A toy dog's nodding head is driven by a cross shaft high in its gearbox. This gear turns that shaft and carries its left end in the wall. Distances run from the gear's inner face toward the left wall.

- Mating idler: 36 teeth, module 0.5, 20 degrees, on a 15.0 mm centre distance; its teeth span 0 to 4.2. The head shaft must turn once per crank turn, and the crank drives the idler with 24 teeth.
- Shaft: hexagon, 3.0 mm across flats, ending at 18.2. Its last 3 mm are round, 2.8 mm, and knurled.
- Wall: a plain 6.2 mm hole from 11.7 to 16.2, open to the outside.
- Inner side: a spacer tube, 6.4 mm outside, bears on the face at 0.
- Torque: up to 0.15 N m if a child holds the head; about 64 rpm.
- Greased. 100,000 needed yearly.

One turn per crank turn fixes 24 teeth, and the 15 mm centres then fit module 0.5. At 0.15 N m the 6 mm pitch radius gives 25 N on a tooth. On a 4 mm face that is about 37 MPa, which acetal bears for the odd held head.

Gear, hub and bearing journal are one moulding, so the shaft needs no separate bush on this side.

- The 6.0 mm journal runs in the wall's hole and ends flush with the shaft.
- A hub, 7.4 mm at its end, stops at 11.4 and leaves 0.3 mm of end play before the wall.
- The bore is about 4 mm wide for the first 9 mm, so the shaft enters freely. Only then does it grip: a 2.92 mm hexagon, then a 2.72 mm round for the knurl.
- A 0.3 mm chamfer leads the journal into the wall as the gearbox is closed.

The model, in CadQuery:

```python
"""Head gear. Z = 0 is its inner face, and the left wall lies toward -Z."""

import math
import cadquery as cq

DRAFT = 0.7
RUN = 0.2
END_PLAY = 0.3
GRIP = 0.08


def polar(radius, angle):
    return (radius * math.cos(angle), radius * math.sin(angle))


SHAFT_AF = 3
SHAFT_LENGTH = 48
SHAFT_END_D = 2.8
SHAFT_END = 3
JOURNAL_Z = 17.5
MODULE = 0.5
BACKLASH = 0.2
WHEEL_FACE = 3.5
OUTPUT_FACE = 4
MOTOR_Z = 12
CROWN_ROOT = 3.3
CROWN_THICK = 2
CROWN_Z = MOTOR_Z - CROWN_ROOT - CROWN_THICK
SECOND_Z = CROWN_Z - END_PLAY
THIRD_Z = SECOND_Z - WHEEL_FACE - END_PLAY
OUTPUT_Z = THIRD_Z - WHEEL_FACE - END_PLAY
RATCHET_HIGH = 0.6
RING_TEETH = 24
RING_FACE = 4
RING_Z = OUTPUT_Z - OUTPUT_FACE - RATCHET_HIGH
HEAD_JOURNAL_D = 6


def taper(root, tip, draft):
    return abs(root - tip) * math.tan(math.radians(draft))


def involute(angle):
    return math.tan(angle) - angle


def half_tooth(teeth, radius):
    """Half a tooth's thickness at that radius, as an angle; 20 degree involute."""
    pressure = math.radians(20)
    base = MODULE * teeth / 2 * math.cos(pressure)
    at_pitch = (math.pi / 2 - BACKLASH / 2) / teeth
    return at_pitch + involute(pressure) - involute(math.acos(min(base / radius, 1)))


def teeth_of(teeth, face):
    """Spur teeth from Z = 0 downward, one of them on +X."""
    pitch = MODULE * teeth / 2
    root, tip = pitch - 1.25 * MODULE, pitch + MODULE
    start = max(root, pitch * math.cos(math.radians(20)))
    radii = (start, (start + tip) / 2, tip)
    outline = cq.Workplane("XY")
    for k in range(teeth):
        middle = k * 2 * math.pi / teeth
        rising, falling = (
            [polar(r, middle + way * half_tooth(teeth, r)) for r in radii] for way in (-1, 1)
        )
        feet = [polar(root, middle + way * half_tooth(teeth, start)) for way in (-1, 1)]
        outline = outline.lineTo(*feet[0]) if k else outline.moveTo(*feet[0])
        if start > root:
            outline = outline.lineTo(*rising[0])
        outline = (
            outline.threePointArc(rising[1], rising[2])
            .lineTo(*falling[2])
            .threePointArc(falling[1], falling[0])
        )
        if start > root:
            outline = outline.lineTo(*feet[1])
    return outline.close().extrude(-face)


end, seat = -SHAFT_LENGTH / 2 - RING_Z, -9
shoulder = END_PLAY - JOURNAL_Z - RING_Z
shoulder_r = (HEAD_JOURNAL_D + 1.4) / 2
journal_r = HEAD_JOURNAL_D / 2

hub = (
    cq.Workplane("XZ")
    .polyline([
        (0, 0),
        (shoulder_r + taper(0, shoulder, DRAFT), 0),
        (shoulder_r, shoulder),
        (journal_r, shoulder),
        (journal_r, end + 0.3),
        (journal_r - 0.3, end),
        (0, end),
    ])
    .close()
    .revolve(360, (0, 0), (0, 1))
)

# A hub's bore: a hexagon, then a round for the shaft's knurled end.
across = SHAFT_AF - GRIP
step = end + SHAFT_END - RUN
lead, lead_r = 0.45, across / 2 - 0.1

bore = (
    cq.Workplane("XZ")
    .polyline([
        (0, 0),
        (2 + taper(0, seat, DRAFT), 0),
        (2, seat),
        (lead_r + lead, seat),
        (lead_r, seat - lead),
        (0, seat - lead),
    ])
    .close()
    .revolve(360, (0, 0), (0, 1))
)
flats = (
    cq.Workplane("XY", origin=(0, 0, seat))
    .polygon(6, across / math.cos(math.radians(30)))
    .extrude(step - seat)
)
knurl_seat = (
    cq.Workplane("XY", origin=(0, 0, step))
    .circle((SHAFT_END_D - GRIP) / 2)
    .extrude(end - step)
)

result = (
    teeth_of(RING_TEETH, RING_FACE)
    .union(hub)
    .cut(bore)
    .cut(flats)
    .cut(knurl_seat)
)
```
